In a small flying toy, the rotors' lift pulls a turning gear upward against the frame. This bush sits between them and also guides the rotor's tube.

- Frame: nylon, with a seat 3.74 mm across and 1.6 mm deep, up from the deck's underside. The seat ends at a shoulder with a 2.9 mm hole.
- Tube: blackened steel, 2.1 mm, passing right through from below.
- Gear: nylon, its hub 3.7 mm across. The hub's end lies 0.45 mm below the deck when the gear is midway in its end float. From there it can sink 0.15 mm, and should be free to rise 0.15 mm.
- Thrust up to 0.34 N at 2,600 rpm, greased.
- 300,000 a year.

Gear and frame are both nylon, which wears badly on itself, so the bush is acetal. It is a plain ring that injection moulding gives complete.

The outside is 3.8 mm, 0.06 over the seat, and presses up to the shoulder, so lift can only push it further home. The press closes the bore slightly; moulded at 2.2 mm, it still leaves the 2.1 mm tube free.

Length follows from the end float: 1.6 mm in the seat and 0.3 mm standing out below, which leaves 0.15 of the 0.45 mm for the gear to rise. With the 0.15 mm that it can sink, it floats 0.3 mm in all. The bore's lead-in is at this lower end, where the tube enters. Outside it the thrust face runs from 2.6 to 3.7 mm across, or 5.4 mm². The load is 0.34 / 5.4 = 0.06 MPa at about 0.4 m/s, which is light for greased acetal. A 0.15 mm chamfer at the top starts it in the seat.

CAD program (CadQuery, mm):

```python
"""Lower bush. z = 0 is its lower end, 0.3 mm below the deck's underside."""

import cadquery as cq

LEAD_IN = 0.3
LEAD_FLARE = 0.2
TUBE_D = 2.1
BUSH_D = 3.8
BUSH_BORE = TUBE_D + 0.1
BUSH_CHAMFER = 0.15
BUSH_SEAT, BUSH_PROUD = 1.6, 0.3  # its end stands below the deck, and takes the lift

result = (
    cq.Workplane("XY")
    .circle(BUSH_D / 2)
    .extrude(BUSH_PROUD + BUSH_SEAT)
    .faces(">Z")
    .edges()
    .chamfer(BUSH_CHAMFER)
    .faces(">Z")
    .workplane(origin=(0, 0, 0))
    .hole(BUSH_BORE)
    .faces("<Z")
    .edges("%CIRCLE")
    .edges(cq.selectors.RadiusNthSelector(0))
    .chamfer(LEAD_IN, LEAD_FLARE)
)

# The lead-in is drawn as a revolved profile, so that its long side lies along the bore.
result = (
    cq.Workplane("XZ")
    .moveTo(BUSH_BORE / 2 + LEAD_FLARE, 0)
    .lineTo(BUSH_D / 2, 0)
    .lineTo(BUSH_D / 2, BUSH_PROUD + BUSH_SEAT - BUSH_CHAMFER)
    .lineTo(BUSH_D / 2 - BUSH_CHAMFER, BUSH_PROUD + BUSH_SEAT)
    .lineTo(BUSH_BORE / 2, BUSH_PROUD + BUSH_SEAT)
    .lineTo(BUSH_BORE / 2, LEAD_IN)
    .close()
    .revolve(360, (0, 0, 0), (0, 1, 0))
)
```
